This piece closes the front of a driverless pallet truck's wheel bay and carries its charging contacts; 200 are needed a year. With x from the centreline, y from the fork heel (front negative) and z from the floor, it stands on a base plate at z = 89, meets a deck at z = 308 to 333, and lies flush with a cover whose plan runs from x = ±276 at y = -378 to x = ±333 at y = -319 and back to y = -172. That cover starts at z = 329, or 356 within x = ±103, and its edge slopes up between the two from x = ±116.5; the contact plate has M5 screws at x = ±79, z = 144.5 and 173.5, and a lump 26 × 44 and 15 deep behind it at x = -57, z = 159, while scanners need a free view beyond x = ±196 below z = 124 and room beyond ±228 below 186, and the turning tyre reaches y = -361 and the stop lugs that turn with it, at z = 255 to 268, reach y = -370.

One folded strip can follow the whole front, so I cut it by laser from 6 mm S235 and bend it four times, with an inside radius of 8 mm. It welds to base plate and deck and braces the deck's front edge.

Six millimetres gives an M5 thread seven turns, so the contact plate needs no nuts in the wheel bay. The inner face comes to y = -372, 11 mm clear of the tyre but only 2 mm clear of the stop lugs, so the front must not bow in by more than 1 mm when it is welded.

The lower edge steps in to ±228 mm under z = 186 and to ±196 mm under 124, which leaves the scanners' corners open. The top edge is at 328 mm and rises to 355 in the middle, 1 mm under the cover. A 28 × 46 mm window lets the lump behind the contacts through with 1 mm all round.

The part in CadQuery (millimetres):

```python
"""Skirt."""

import cadquery as cq

HALF = 333  # half the body's width
FRONT_Y, CORNER_X, CORNER_Y = -378, 276, -319  # front face and the two ends of each chamfered corner
CHASSIS_Y = -172
BASE_Z = 89
SKIRT_T, SKIRT_R, BELT_Z, STEP_Z, STEP_X = 6, 8, 328, 355, (116, 102)
SLOT_X, SLOT_TOP, BACKING_X = 196, 124, 228
LEDGE_Z = 186
CHARGE_Z = 159
CHARGE_HOLES = 158
CHARGE_PITCH = 29
POT_X, POT_SIZE = -57, (26, 44, 15)  # the lump behind the contact plate, in which the contacts' studs and leads are potted


def both_sides(points):
    """The right half of an outline, followed by its mirror image."""
    return [*points, *((-x, y) for x, y in reversed(points))]


def facing(y):
    """A workplane with x and z as its axes; it faces -y."""
    return cq.Workplane("XZ", origin=(0, y, 0))


BODY_PLAN = both_sides([(CORNER_X, FRONT_Y), (HALF, CORNER_Y), (HALF, CHASSIS_Y)])

elevation = [(SLOT_X, BASE_Z), (SLOT_X, SLOT_TOP), (BACKING_X, SLOT_TOP), (BACKING_X, LEDGE_Z), (HALF + 1, LEDGE_Z), (HALF + 1, BELT_Z), (STEP_X[0], BELT_Z), (STEP_X[1], STEP_Z)]

screws = (
    facing(FRONT_Y + SKIRT_T)
    .center(0, CHARGE_Z)
    .rarray(CHARGE_HOLES, CHARGE_PITCH, 2, 2)
    .circle(5 / 2)
    .extrude(SKIRT_T)
)
pot = (
    facing(FRONT_Y + SKIRT_T)
    .center(POT_X, CHARGE_Z)
    .rect(POT_SIZE[0] + 2, POT_SIZE[1] + 2)
    .extrude(SKIRT_T)
    .edges("|Y")
    .fillet(5)
)

result = (
    cq.Workplane("XY", origin=(0, 0, BASE_Z))
    .polyline(BODY_PLAN)
    .close()
    .extrude(STEP_Z - BASE_Z)
    .edges("|Z and (not >Y)")
    .fillet(SKIRT_R + SKIRT_T)
    .faces("|Z or >Y")
    .shell(-SKIRT_T)
    .intersect(facing(0).polyline(both_sides(elevation)).close().extrude(-FRONT_Y))
    .cut(screws)
    .cut(pot)
)
```
